- Job: carries the rocking beam of a counter balance on top of its column, and shows zero.
- Datum: the pivot line, at mid-width.
- Column: a 20 mm shoulder 35 mm below; a spigot 9.97 mm across and 16 mm long, with a flat at the back, 4 mm from its axis and 11 mm above the shoulder.
- Bearings: two plugs, 10.03 mm across and 6.8 mm long, centred 2.5 mm above the pivot line, one each side of the beam.
- Beam: 6 mm thick, reaching 14.5 mm below the line; tilts 4.7° down at the left and 6° down at the right. Its cross pin, 24.6 mm long, is lowered in from above: 8.03 mm across over its middle 8 mm, then a 4 mm wide wedge at each end.
- Covers: flat plates on the outer faces, which are 25 mm apart; one M5 screw each, 7 mm below the line.
- Pointer: its tip is 99 mm above the line and needs a zero mark.
- Load: 28 N down. 2,000 a year.

One casting can hold both bearings, the column joint and the zero mark. It is brass CC754S, sand cast over a core that forms the beam's gap, then machined and polished.

The gap is 11 mm wide, 2.5 mm clear on each side of the beam, and its floor is 3.5 mm below the level beam. The cheeks are 7 mm thick, which gives the 25 mm over the outer faces and a little more than the bearings' length. Both 10 mm seats are reamed in line.

A 9 mm throat lets the pin's 4 mm wide ends down. The front cheek stops 26.5 mm above the pivot line, so the beam can come in over it. Only the rear cheek carries on, as a 5 mm thick fan behind the pointer. Its arch starts 99.5 mm up, just above the tip, and a 4 mm hole in it marks zero.

The foot has a 10 mm bore for the spigot. An M4 screw from the back bears on the flat.

CAD program (CadQuery, mm):

```python
"""Head."""

from math import cos, hypot, radians, sin, sqrt, tan
import cadquery as cq

PIVOT_Z = 361  # pivot line above the table, 1 above the centre of gravity of beam, pin and pointer
BASE_H = 74
PILLAR_H = 252
SPIGOT_D = 10
SET_D = 4
SET_Z = 11
SET_SPOT = 6
FOOT_W, FOOT_T, FOOT_Z = 52, 7, BASE_H + PILLAR_H - PIVOT_Z
FOOT_DEPTH, GAP, GAP_FLOOR, CHEEK_T, FAN_T = 36, 11, -18, 7, 5
CHEEK_Y, COVE_R, COVE_Z, CAST_DRAFT = GAP / 2 + CHEEK_T, 8, -20, 1.2
FAN_R, ARCH_W, FAN_ANGLE, WINDOW_ANGLE, ZERO_D = 109, 9.5, 23.5, 14.5, 4
EYE_D, EYE_Z, THROAT_W, HORN_Z = 18, 14.5, 9, 26.5
SEAT_D = 10
SEAT_Z = 2.5
SCREW_D = 5
SCREW_Z = -7


def up(length, angle):
    """A point in the front view, at a distance from the pivot and leaning outward by the angle."""
    return length * sin(radians(angle)), length * cos(radians(angle))


def flip(point):
    """The mirrored point in the front view."""
    return -point[0], point[1]


def run_on(start, through, end, z):
    """The point at height z on the arc through three points, carried on past its end."""
    (ax, az), (bx, bz), (cx, cz) = start, through, end
    p = (bx**2 - ax**2 + bz**2 - az**2) / 2
    q = (cx**2 - bx**2 + cz**2 - bz**2) / 2
    det = (bx - ax) * (cz - bz) - (cx - bx) * (bz - az)
    x0 = (p * (cz - bz) - q * (bz - az)) / det
    z0 = ((bx - ax) * q - (cx - bx) * p) / det
    reach = sqrt((cx - x0) ** 2 + (cz - z0) ** 2 - (z - z0) ** 2)
    return (x0 + reach if cx > x0 else x0 - reach), z


def drafted(half, corners, plane, depth, angle, crown=()):
    """A half outline with some corners rounded, mirrored and raised from the parting plane with draft.

    Each step of the half is (end,) for a line or (through, end) for an arc; crown is the
    point that an arc across the middle passes through.
    """
    ends = [step[-1] for step in half]
    steps = half[1:] + [(*crown, flip(ends[-1]))]
    steps += [(*map(flip, step[:-1]), flip(end)) for step, end in zip(half[:0:-1], ends[-2::-1])]
    outline = cq.Workplane(plane).moveTo(*ends[0])
    for *through, end in steps:
        outline = outline.threePointArc(through[0], end) if through else outline.lineTo(*end)
    wire = outline.close().val()
    rounded = []
    for corner in [*corners, *map(flip, corners)]:
        place = plane.toWorldCoords(corner)
        rounded.append(min(wire.Vertices(), key=lambda v: (v.Center() - place).Length))
    wire = wire.fillet2D(1.2, rounded)
    return cq.Workplane(plane).add(wire).toPending().extrude(depth, taper=angle)


def head_casting():
    """Parted at the fan's front face; a core forms the gap."""
    front = cq.Plane(origin=(0, GAP / 2, 0), xDir=(1, 0, 0), normal=(0, -1, 0))
    back = cq.Plane(origin=(0, GAP / 2, 0), xDir=(-1, 0, 0), normal=(0, 1, 0))
    front_depth, back_depth = (FOOT_DEPTH + GAP) / 2, (FOOT_DEPTH - GAP) / 2
    bottom, top = FOOT_Z - 1, FOOT_Z + FOOT_T
    notch, shoulder, scroll, throat = (14.5, 4), (11, 25), ((23.5, 83), (34, 92)), THROAT_W / 2
    tip, heel, corner = (up(r, a) for r, a in ((FAN_R, FAN_ANGLE), (FAN_R - ARCH_W, FAN_ANGLE), (FAN_R - ARCH_W, WINDOW_ANGLE)))

    def foot(plane, depth):
        return (
            cq.Workplane(plane)
            .center(0, (bottom + top) / 2)
            .rect(FOOT_W, top - bottom)
            .extrude(depth, taper=CAST_DRAFT)
        )

    # the waist runs on into the foot
    waist = [
        (run_on((16, 2), (13, -11), (22, top), top - 2),),
        ((13, -11), (16, 2)),
        (notch,),
    ]

    # lyre, with a horn of radius 12 on each side of the throat
    run, rise = throat - shoulder[0], HORN_Z - shoulder[1]
    chord = hypot(run, rise)
    sagitta = 12 - sqrt(12**2 - (chord / 2) ** 2)
    horn = (
        (shoulder[0] + throat) / 2 + sagitta * rise / chord,
        (shoulder[1] + HORN_Z) / 2 - sagitta * run / chord,
    )
    lyre = waist + [
        ((17, 15), shoulder),
        (horn, (throat, HORN_Z)),
        ((throat, EYE_Z),),
    ]
    cheek = foot(front, front_depth).union(drafted(lyre, [notch], front, front_depth, CAST_DRAFT))

    # fan, its legs running down into the rear cheek
    rear = waist + [((17, 15), run_on(notch, (17, 15), shoulder, HORN_Z))]
    fan = [
        (run_on(scroll[0], (11.5, 56), shoulder, EYE_Z),),
        ((11.5, 56), scroll[0]),
        ((31, 83), scroll[1]),
        (heel,),
        (tip,),
    ]
    window = [
        (run_on(corner, (10, 75), (throat, 50), 48.5),),
        ((10, 75), corner),
    ]
    spread = throat + back_depth * tan(radians(CAST_DRAFT))
    slot = (
        cq.Workplane("XY", origin=(0, 0, EYE_Z))
        .polyline([(-throat, GAP / 2), (throat, GAP / 2), (spread, FOOT_DEPTH / 2), (-spread, FOOT_DEPTH / 2)])
        .close()
        .extrude(52 - EYE_Z)
    )
    plate = (
        foot(back, back_depth)
        .union(drafted(rear, [notch], back, back_depth, CAST_DRAFT))
        .union(drafted(fan, scroll, back, back_depth, CAST_DRAFT, crown=((0, FAN_R),)))
        .cut(drafted(window, [corner], back, back_depth, -CAST_DRAFT, crown=((0, FAN_R - ARCH_W),)))
        .cut(slot)
    )

    # coves and cheek faces
    outer = CHEEK_Y + 2 * COVE_R
    front_cove = (
        cq.Workplane("YZ")
        .moveTo(-CHEEK_Y, COVE_Z)
        .threePointArc((-CHEEK_Y - COVE_R, COVE_Z - COVE_R), (-outer, COVE_Z))
        .lineTo(-outer, FAN_R)
        .lineTo(-CHEEK_Y, FAN_R)
        .close()
        .extrude(FAN_R, both=True)
    )
    back_cove = (
        cq.Workplane("YZ")
        .moveTo(CHEEK_Y, COVE_Z)
        .threePointArc((CHEEK_Y + COVE_R, COVE_Z - COVE_R), (outer, COVE_Z))
        .lineTo(outer, FAN_R + 1)
        .lineTo(GAP / 2 + FAN_T, FAN_R + 1)
        .lineTo(GAP / 2 + FAN_T, HORN_Z + 3)
        .lineTo(CHEEK_Y, HORN_Z)
        .close()
        .extrude(FAN_R, both=True)
    )
    core = (
        cq.Workplane("YZ")
        .center(0, GAP_FLOOR + FAN_R)
        .rect(GAP, 2 * FAN_R)
        .extrude(FAN_R, both=True)
        .edges("|X")
        .fillet(2)
    )
    return cheek.union(plate).cut(front_cove).cut(back_cove).cut(core)


# foot faced off, then bored for the spigot
head = (
    head_casting()
    .cut(cq.Workplane("XY", origin=(0, 0, FOOT_Z)).rect(2 * FOOT_W, 2 * FOOT_DEPTH).extrude(-FOOT_T))
    .cut(cq.Workplane("XY", origin=(0, 0, FOOT_Z)).circle(SPIGOT_D / 2).extrude(GAP_FLOOR - FOOT_Z + 2))
)

# set screw, spotfaced from the back
set_plane = cq.Workplane("XZ", origin=(0, FOOT_DEPTH / 2, FOOT_Z + SET_Z))
head = head.cut(set_plane.circle(SET_D / 2).extrude(FOOT_DEPTH / 2))
head = head.cut(set_plane.circle(SET_SPOT / 2).extrude(FOOT_DEPTH / 2 - CHEEK_Y))

for z, d in ((EYE_Z, EYE_D), (SEAT_Z, SEAT_D), (SCREW_Z, SCREW_D), (FAN_R - ARCH_W / 2, ZERO_D)):
    head = head.cut(cq.Workplane("XZ").center(0, z).circle(d / 2).extrude(FOOT_DEPTH, both=True))

result = head
```
